- Closes the bore in a robot's lower arm behind the shoulder reducer, keeps the reducer's grease in, and carries a cable bracket.
- Datum: the arm's milled floor round the bore, with the bore's axis.
- Bore: 150 mm H7, 38 mm deep to the reducer's face.
- Threads in the floor for this cover: six M8, 18 mm deep, evenly spaced on a 184 mm circle, one of them square to the line of the bracket's two screws.
- Heads of the reducer's screws stand on the floor from 123 mm radius outward.
- Bracket: its foot sits 24 mm above the floor, nearly level with the next bracket up the arm. It has two M8 screws 36 mm apart, centred on the axis, and covers 58 x 52 mm, reaching 38 mm to one side of them.
- Bracket load: two conduits, 100 N each, 96 and 196 mm above the foot.
- When fresh grease is pumped in, the old must be able to leave here.
- 200 needed each year.

Everything here is round about one axis, so it is turned from 6061-T6 bar, then drilled.

A spigot 14 mm long enters the bore and carries a 3 mm O-ring in its flank, which seals without relying on the flange. The spigot is hollow to 128 mm, which leaves room for grease. The flange is 204 mm across, well inside the reducer's screw heads, and 10 mm thick under six M8 screws.

The bracket's height asks for a central boss 24 mm high. It also gives the two M8 threads 17.5 mm of depth, and they stay blind, so no grease can creep up them. The bracket's moment is 100 x (96 + 196) = 29 N m, small for a boss 100 mm wide.

Beside the boss, 58 mm from the axis, an M6 hole goes right through into the hollow. Its screw is taken out while greasing. Grease would creep out along a bare thread, so the screw goes back with a sealing washer under its head.

The model, in CadQuery:

```python
"""Shoulder cover."""

import math
import cadquery as cq

SLIP = 0.08  # off a spigot's diameter
PITCH = 1.25
CLEARANCE = {6: 6, 8: 9}
DRILL_POINT = 140
BRACKET_SCREWS = 36
COVER_BORE = 150
SHOULDER_BOSS = 24

# A spigot with the groove for a 3 mm O-ring.
spigot = (COVER_BORE - SLIP) / 2
groove = COVER_BORE / 2 - 2.4

SHOULDER_COVER = [
    (0, 0),
    (64, 0),
    (64, -14),
    (spigot - 1.5, -14),
    (spigot, -12.5),
    (spigot, -9),
    (groove, -9),
    (groove, -5),
    (spigot, -5),
    (spigot, 0),
    (102, 0),
    (102, 8.5),
    (100.5, 10),
    (50, 10),
    (50, SHOULDER_BOSS - 2),
    (48, SHOULDER_BOSS),
    (0, SHOULDER_BOSS),
]

part = cq.Workplane("XZ").polyline(SHOULDER_COVER).close().revolve(360, (0, 0), (0, 1))

# screw holes
part = (
    part.copyWorkplane(cq.Workplane("XY", origin=(0, 0, 10)))
    .polarArray((COVER_BORE + 34) / 2, 0, 360, 6)
    .hole(CLEARANCE[8])
)

# grease outlet
part = part.copyWorkplane(cq.Workplane("XY", origin=(0, 58, 10))).hole(CLEARANCE[6])

# bracket screws
core, depth = 6.8 / 2, 17.5
end = depth + 2 * PITCH  # how deep the drill's full diameter goes
tip = end + core / math.tan(math.radians(DRILL_POINT / 2))
tapped_hole = (
    cq.Workplane("XZ")
    .polyline([(0, -tip), (core, -end), (core, -depth), (4, -depth), (4, 0.5), (0, 0.5)])
    .close()
    .revolve(360, (0, 0), (0, 1))
)
for y in (-BRACKET_SCREWS / 2, BRACKET_SCREWS / 2):
    part = part.cut(tapped_hole.translate((0, y, SHOULDER_BOSS)))

result = part
```
